Turning this shaft by a lever raises the suction pad under a kitchen grater and locks it.

Distances run along the shaft from the pad's middle.
- Bearings: two hangers, 3 mm thick, centred at 16 mm on each side, bores 5.2 mm.
- Pad hook: at the middle, 1.9 mm thick, with a 5.2 mm slot. It must end at least 3 mm higher after a swing of 105 degrees, and past top centre by 5 to 20 degrees, so that its pull holds the lock.
- Lever: slot 2.45 × 10.4 mm, its long side upright before the swing, from 48 to 65 mm, crossed by a 3 mm pin at 52.5 mm.
- Far end: a push-on clip for a round 5 mm shaft, outside the hanger's face at 17.5 mm.
- Fitted endways from the lever's side, through a hanger slot 5.2 × 8.7 mm.
- Loads: 290 N at the hook; 30 N on the lever, 42.5 mm out.
- Greased, but splashed when washed. 100,000 a year.

A turned crank would waste steel and machine time at 100,000 a year, so this is 5 mm C45 wire, bent four times, flattened at one end and nickel plated against washing water.

**Throw.** 3.5 mm, starting level. After 105 degrees the pin is 3.5 × sin 105° = 3.4 mm up and 15 degrees past top.

**Bends.** The jogs slope at 30 degrees on a 7.5 mm centre-line radius, which leaves an inner radius of one wire diameter. They end 13.6 mm from the middle, just inside the hangers at 14.5, so the bearings run on straight wire. The crank pin keeps 7 mm straight for the hook.

**Strength.** 290 N in the middle of a 32 mm span gives 2,320 N·mm, or 189 MPa in 5 mm wire, well below yield for drawn C45.

**Lever end.** Hammered to 2 × 9.8 mm, the same area as the round wire. It carries the torque in the lever's slot, and a 3.2 mm hole takes the pin.

CAD program (CadQuery, mm):

```python
"""Cranked shaft."""

from math import radians, tan
import cadquery as cq

PLAY = 0.2
SHAFT_D, SHAFT_END, THROW, PIN_L, JOG_ANGLE, JOG_R = 5, -23, 3.5, 7, 30, 7.5
FLAT_T, FLAT_W, FLAT_Y, FLAT_L = 0.4 * SHAFT_D, 1.96 * SHAFT_D, 48, 17
CROSS_D, CROSS_Y = 3, 52.5

corner = PIN_L / 2 + JOG_R * tan(radians(JOG_ANGLE / 2))
foot = corner + THROW / tan(radians(JOG_ANGLE))
flat_start = FLAT_Y - 1.2 * SHAFT_D
path = cq.Wire.makePolygon(
    [
        (0, 0, SHAFT_END),
        (0, 0, -foot),
        (THROW, 0, -corner),
        (THROW, 0, corner),
        (0, 0, foot),
        (0, 0, flat_start),
    ]
).fillet(JOG_R)
shaft = cq.Workplane("XY", origin=(0, 0, SHAFT_END)).circle(SHAFT_D / 2).sweep(path)

# Hammered flat, which takes the lever's torque, with the hole for the cross pin
taper = (
    cq.Workplane("XY", origin=(0, 0, flat_start))
    .circle(SHAFT_D / 2)
    .workplane(offset=FLAT_Y - flat_start)
    .rect(FLAT_T, FLAT_W)
    .loft()
)
flat = cq.Workplane("XY", origin=(0, 0, FLAT_Y)).rect(FLAT_T, FLAT_W).extrude(FLAT_L)
cross_hole = (
    cq.Workplane("YZ", origin=(0, 0, CROSS_Y))
    .circle((CROSS_D + PLAY) / 2)
    .extrude(FLAT_T, both=True)
)

result = shaft.union(taper).union(flat).cut(cross_hole)
```
